- Seals the joint between a robot's cast base and the cable box behind it, to IP54.
- Datum: the middle of the six M6 screws, which lie at ±100 mm across and at 0 and ±48 mm up.
- Cables pass through matching openings in both castings: 170 × 92 mm, corner radius 12, centred 5 mm below the datum.
- The base's flat face is at least 226 mm wide and reaches from 82 mm below the datum to 62 mm above it. The box's face is 337 mm wide and reaches 67 mm up and down.
- Both faces are milled.
- It meets grease, coolant mist and workshop temperatures.
- The joint is opened rarely, for harness repairs.
- 1,000 a year.

Grease and coolant mist point to nitrile rubber. The joint is flat, so the gasket is cut from 2 mm sheet on a steel-rule die. The screws squeeze it to about 1.6 mm, a fifth of its thickness.

The outline is 224 × 116 mm, which keeps all of it on the base's face. The opening repeats the castings' 170 × 92 mm window, so no lip hangs into the cables' way. Six 6.6 mm holes hang the gasket on its screws during assembly.

The weakest place is the strip under the window, 7 mm high, where the lower screws stand 200 mm apart. It is squeezed least there, so a splash test should look at that edge first.

CAD program (OpenSCAD, mm):

```openscad
// Neck gasket.

$fn = 96;

eps = 0.01;
GASKET = 2;
CLEARANCE = 6.6;  // M6
NECK_WIDTH = 232;
WINDOW = [170, 92];
WINDOW_Z = 80;
BOX_Z = 85;

NECK_HOLES = [for (y = [-100, 100], z = [-48, 0, 48]) [y, z]];

// A rectangle with round corners.
module oblong(width, height, radius) {
    offset(r = radius)
        square([width - 2 * radius, height - 2 * radius], center = true);
}

module holes(points, d) {
    for (p = points)
        translate(p) circle(d = d);
}

linear_extrude(height = GASKET)
    difference() {
        oblong(NECK_WIDTH - 8, 116, 4);
        translate([0, WINDOW_Z - BOX_Z]) oblong(WINDOW[0], WINDOW[1], 12);
        holes(NECK_HOLES, CLEARANCE);
    }
```
